The piston of a clamp cylinder runs in a 63 mm aluminium bore and pushes a 20 mm steel rod with 3.1 kN at 1.0 MPa of air. It must be 15 mm long, since the covers' stops are 51 mm apart and the travel is 36 mm. The rod's flat end enters from above, and an M10 countersunk screw from below holds it; the lower stop is a ring 24 to 29 mm across, where nothing may stand below the face. The piston carries a double-acting seal 63 × 55 × 3, a guide band 63 × 60 × 2, a split magnet ring 62 × 55 × 5 and an O-ring of 1.5 mm cord round the rod's end. The rod's other guide is above the piston. Yearly need: 2,000.

With the other guide above, the band goes lowest, 1.2 mm from the bottom face, to spread the two guides as far as 15 mm of length allows. The seal follows, then the magnet, with 1 mm webs between the grooves. The body is 62.6 mm across, so the acetal band touches the bore and the aluminium doesn't.

The rod seats in a recess 20 mm across and 4.5 mm deep. Thrust passes straight from the recess floor into the rod's end, at 3,117 N/186 mm² = 17 MPa, and the screw takes the pull of the return stroke. The countersink sets the screw's head 0.2 mm below the face. A groove in the recess wall holds the O-ring against the rod and shuts off the leak path through the screw hole. All of it is turned from 6061-T6 bar, with groove edges broken by 0.2 mm.

The part in build123d (millimetres):

```python
"""Piston 63."""

from functools import cache
from math import asin, cos, degrees, radians, sin, sqrt
from types import SimpleNamespace
from build123d import *

BORES = (25, 32, 40, 50, 63)
SIZES = dict(
    # Place in the row
    x=(217.2, 174.8, 126.2, 68.6, 0),
    y=(12.5, 13, 11.5, 10, 0),
    # Body
    square=(40, 44, 52, 62, 75),
    over_rib=(42, 50, 58.5, 71.5, 84.5),
    height=(51, 55, 61, 68, 77),
    bevel=(2.5, 2, 2.5, 4, 3),
    rib_face=(10, 15, 16, 20, 20),
    switch_x=(6.5, 8.6, 10.4, 13.5, 13.4),  # middle of the floor of the slanted switch groove
    switch_y=(14.8, 18, 21.7, 26.4, 33.3),
    switch_angle=(15, 18, 20, 30, 27),
    # Mounting holes, alike at both ends
    pitch=(28, 34, 40, 48, 60),
    mount_m=(6, 6, 8, 8, 8),
    mount_depth=(17, 17, 22.5, 23.5, 23.5),
    through_d=(5.2, 5.2, 6.8, 6.8, 6.8),
    cbore_d=(8.6, 8.6, 10.5, 11, 11),
    cbore_depth=(7, 7, 7.5, 8.5, 8.5),
    # Ports, each from its own end face
    port_name=("M5", "Rp1/8", "Rp1/8", "Rp1/4", "Rp1/4"),
    port_low=(5.5, 9, 9, 11, 12),
    port_high=(8, 10, 10, 10, 10),
    feed_d=(1.2, 2, 2, 3, 3),  # drilling from the port's floor into the bore
    feed_low_shift=(1.45, 0, 0.5, 0, 0),  # off centre, to pass the cover's O-ring
    feed_high_shift=(1, 0, 0.5, 1, 2.5),
    # Covers
    boss_d=(17, 22, 28, 38, 40),
    boss_proud=(2, 3, 3, 4, 4),
    recess=(2.4, 3, 3.5, 4, 5),
    flange=(1, 1.5, 1.5, 1.5, 2),
    top_stop=(9, 11, 11, 12, 13),  # hub of the rod cover, below the body's top
    bush_length=(5, 8, 8, 10, 10),
    # Piston and rod
    stroke=(20, 20, 25, 30, 35),
    piston_length=(13, 13, 13, 13, 15),
    piston_m=(5, 6, 8, 10, 10),
    piston_screw_length=(20, 20, 25, 25, 25),
    rod_d=(10, 12, 16, 20, 20),
    slot=(6, 8, 8, 10, 10),
    tongue_above=(7, 7, 8, 10.5, 11.5),  # from the rod pin
    tongue_below=(9, 14, 12, 14, 15),
    # Lever
    arm_square=(12.5, 16, 16, 19, 22),
    arm_length=(50, 60, 65, 75, 85),
    reach=(45, 53, 58, 66, 76),  # rod pin to tip
    arm_chamfer=(0.5, 0.8, 0.8, 0.8, 0.8),
    slot_end=(10, 10.5, 11, 14.5, 15.5),  # from the rod pin
    lever=(14, 17, 20, 23, 29.5),  # rod pin to fulcrum
    nose=(27.5, 33, 34, 38, 40.5),  # fulcrum to clamping point
    open_angle=(82, 73, 71, 76, 68),  # above level, with the rod fully in; the stroke then reaches work 3 degrees below level
    stands_at=(76, 67, 71, 75, 65),
    pin_d=(5, 6, 6, 8, 8),
    link_length=(17, 24, 25, 31, 35),
    link_width=(12, 11, 11, 14, 16),
    link_thickness=(2.5, 2.5, 2.5, 3, 3),
    pin_end=(0.8, 0.8, 0.8, 2, 1.3),  # beyond the circlip's groove
    # Bracket
    bar_length=(39, 43.5, 51, 61, 74),
    bar_depth=(12, 12, 14, 14, 16),
    bar_height=(7, 5, 5, 8, 9.5),
    bar_bevel=(0, 0, 0, 0, 3),  # on the rear corners
    base_pin=(16, 14.5, 15.5, 18, 20),  # above the body
    lug_height=(21, 20, 22, 25, 27),
    lug_chamfer=(2.5, 1, 1, 1, 1),  # the smallest arm swings close past its lug, between the links
    screw_kind=("button", "small cap", "cap", "cap", "cap"),
    screw_length=(22, 20, 25, 30, 30),
    # Ratings
    swing=(82, 73, 71, 80, 72),  # the least that the arm turns in a full stroke
    clamping_kg=(15, 25, 44, 71, 136),
    grams=(270, 420, 550, 950, 1450),
)
OVERTRAVEL = 1  # within the stroke's tolerance of +1.4/0; the work stops the arm before the cover stops the piston
SEAT_STEP = 1  # the covers' seats are this much larger than the bore, a side
LEAD = 0.3
RELIEF_BALL, RELIEF_DEPTH = 8, 0.6  # dimple that keeps the upper feed hole's edge off the piston seal as it goes in
PLATE_SCATTER = 0.15
TONGUE_PLAY = 0.2
SIDE_PLAY = 0.1
ROD_PLAY, CHROME = 0.04, 0.015  # the plated rod is ROD_PLAY under its nominal size; it is drawn as ground, without the chrome
LIP_GAP = 0.6
CORD_GROOVE = 2
CORD_DEPTH = 1.2
COVER_LAND = 1
COVER_NECKS = (0.5, 1)  # lower and upper: they set each O-ring past its mouth of the bore
SEAL_LIP, BUSH_WALL, BUSH_SHOULDER, SHOULDER_GAP = 1, 1, 1, 0.2
CUP_SECTION = 2.5
CUP_GROOVE = 3.5
HUB_WALL = 2
PISTON_PLAY, PISTON_LAND, PISTON_WEB, GROOVE_EDGE, ROD_RECESS, HEAD_SUNK = 0.4, 1.2, 1, 0.2, 4.5, 0.2
SEAL_SECTION = 4
SEAL_GROOVE = 3.4
GROOVE_PLAY = 0.2
GASKET_LAND, GASKET_STRETCH = 1.2, 0.5  # the O-ring round the rod's end, which shuts the screw's hole off from the upper chamber
BAND_WALL = 1.5
BAND_WIDTH = 2
ROD_CHAMFER = 0.5
THREAD_PITCH = {5: 0.8, 6: 1, 8: 1.25, 10: 1.5}
CLEARANCE = {5: 5.5, 6: 6.6, 8: 9, 10: 11}


def table(names, rows):
    return {key: SimpleNamespace(**dict(zip(names.split(), row))) for key, row in rows.items()}


PORTS = table("d pitch drill thread depth plug_d plug_flange plug_hollow plug_length", {
    "M5": (5, 0.8, 4.2, 5.5, 7, 6, 0.6, 2.6, 4),
    "Rp1/8": (9.728, 0.907, 8.6, 7.4, 9, 12, 0.8, 6.5, 6),
    "Rp1/4": (13.157, 1.337, 11.5, 9.7, 11.8, 15, 0.8, 8.5, 7)})
ISO10642 = table("d key", {5: (11.2, 3), 6: (13.44, 4), 8: (17.92, 5), 10: (22.4, 6)})  # to the cone's sharp corner; nothing seals on the head


def rod_pin_height(s, angle):
    """Where the rod pin is when the arm stands at angle above level."""
    offset = s.base_y - s.lever * cos(radians(angle))
    return s.base_z + sqrt(s.link_length ** 2 - offset ** 2) - s.lever * sin(radians(angle))


def clamp_sizes(bore):
    """One column of SIZES, and what follows from it."""
    s = SimpleNamespace(bore=bore, **{name: row[BORES.index(bore)] for name, row in SIZES.items()})
    s.port, s.rib_y = PORTS[s.port_name], s.square / 2 - s.over_rib
    s.tail, s.tongue = s.arm_length - s.reach, s.slot - TONGUE_PLAY
    s.port_z = (s.port_low, s.height - s.port_high)
    s.feed_z = (s.port_z[0] + s.feed_low_shift, s.port_z[1] - s.feed_high_shift)
    s.relief_y = (RELIEF_BALL - bore) / 2 - RELIEF_DEPTH
    s.seat_d, s.seat_depth = bore + 2 * SEAT_STEP, s.recess + s.flange
    s.bottom_rim, s.top_rim = (s.flange + neck + CORD_GROOVE + COVER_LAND for neck in COVER_NECKS)
    s.cord_bore, s.gasket_bore = bore - 2.5, s.rod_d - GASKET_STRETCH
    s.boss_top, s.hub_length = s.recess + s.boss_proud, s.top_stop - s.recess
    s.cup_z = s.boss_top - SEAL_LIP - CUP_GROOVE
    s.bush_top = s.cup_z - BUSH_SHOULDER
    s.lip_d, s.shoulder_d, s.bush_d = (s.rod_d + 2 * gap for gap in (LIP_GAP, SHOULDER_GAP, BUSH_WALL))
    s.hub_d = s.rod_d + 2 * (CUP_SECTION + HUB_WALL)
    s.travel = s.stroke + OVERTRAVEL
    s.bottom_stop = s.height - s.top_stop - s.travel - s.piston_length
    s.seal_z = PISTON_LAND + BAND_WIDTH + GROOVE_PLAY + PISTON_WEB  # the guide band lies lowest, furthest from the bush
    s.magnet_z = s.seal_z + SEAL_GROOVE + PISTON_WEB
    s.magnet_width = round(s.piston_length - PISTON_WEB - s.magnet_z - GROOVE_PLAY, 1)
    s.piston_grooves = [(PISTON_LAND, BAND_WIDTH + GROOVE_PLAY, BAND_WALL),  # from, width, depth under the bore
                        (s.seal_z, SEAL_GROOVE, SEAL_SECTION), (s.magnet_z, s.magnet_width + GROOVE_PLAY, SEAL_SECTION)]
    s.gasket_z = s.piston_length - GASKET_LAND - CORD_GROOVE
    s.ground_d = round(s.rod_d - ROD_PLAY - 2 * CHROME, 3)
    s.rod_thread = s.piston_screw_length - s.piston_length + ROD_RECESS + 3
    s.rod_drilled = s.rod_thread + 3 * THREAD_PITCH[s.piston_m]
    s.base_y, s.base_z = s.pitch / 2, s.height + s.base_pin
    s.fulcrum_y = s.lever * cos(radians(s.stands_at))
    s.link_lean = degrees(asin((s.base_y - s.fulcrum_y) / s.link_length))
    s.fulcrum_z = s.base_z + s.link_length * cos(radians(s.link_lean))
    s.rod_pin_z = rod_pin_height(s, s.stands_at)
    s.lift_open, s.lift_level = (rod_pin_height(s, angle) - s.rod_pin_z for angle in (s.open_angle, 0))
    s.rod_eye = round(s.rod_pin_z + s.lift_open - s.bottom_stop - s.piston_length + ROD_RECESS, 1)
    s.rod_z = s.rod_pin_z - s.rod_eye
    s.piston_z = s.rod_z + ROD_RECESS - s.piston_length
    s.lifts = [round(s.bottom_stop - s.piston_z + run, 3) for run in (0, s.travel)]
    s.rod_length, s.neck_d = s.rod_eye + s.tongue_above, s.rod_d - 2 * ROD_CHAMFER
    s.rod_pin_grip = s.arm_square + 2 * SIDE_PLAY  # between the circlips
    s.link_pin_grip = s.rod_pin_grip + 2 * (s.link_thickness + PLATE_SCATTER)
    return s


CLAMPS = {bore: clamp_sizes(bore) for bore in BORES}
ON_BASE = (Align.CENTER, Align.CENTER, Align.MIN)


def half_section(points):
    """The outline (radius, z) of a round piece."""
    with BuildSketch(Plane.XZ) as section:
        with BuildLine():
            Polyline(*points, close=True)
        make_face()
    return section.sketch


def ring_section(inner_d, outer_d, z, width):
    return half_section([(inner_d / 2, z), (outer_d / 2, z), (outer_d / 2, z + width), (inner_d / 2, z + width)])


def rims(part, d, *heights):
    """The round edges of diameter d, at the heights given or at any."""
    return [e for e in part.edges().filter_by(GeomType.CIRCLE)
            if abs(2 * e.radius - d) < 0.001 and (not heights or any(abs(e.arc_center.Z - z) < 0.001 for z in heights))]


def screw_seat(s):
    """Countersink in the piston's underside, (radius, z) from the mouth inward."""
    apex, hole_r = HEAD_SUNK + ISO10642[s.piston_m].d / 2, CLEARANCE[s.piston_m] / 2
    return [(apex, 0), (hole_r, apex - hole_r)]


@cache
def make_piston(bore):
    s = CLAMPS[bore]
    seat, outer_d = screw_seat(s), bore - PISTON_PLAY
    with BuildPart() as piston:
        Cylinder(outer_d / 2, s.piston_length, align=ON_BASE)
        with Locations((0, 0, s.piston_length)):
            CounterBoreHole(CLEARANCE[s.piston_m] / 2, s.rod_d / 2, ROD_RECESS)
        chamfer(rims(piston, outer_d) + rims(piston, s.rod_d, s.piston_length), LEAD)
        revolve(half_section([(0, 0), *seat, (0, seat[-1][1])]), Axis.Z, mode=Mode.SUBTRACT)
        # The gasket's groove is closed by the rod, which squeezes the cord by a sixth and leaves a quarter of the room free
        revolve(ring_section(s.gasket_bore, s.rod_d + 2 * CORD_DEPTH, s.gasket_z, CORD_GROOVE), Axis.Z, mode=Mode.SUBTRACT)
        for z, width, depth in s.piston_grooves:
            revolve(ring_section(bore - 2 * depth, bore, z, width), Axis.Z, mode=Mode.SUBTRACT)
            chamfer(rims(piston, outer_d, z, z + width), GROOVE_EDGE)
    return piston.part


result = make_piston(63)
```
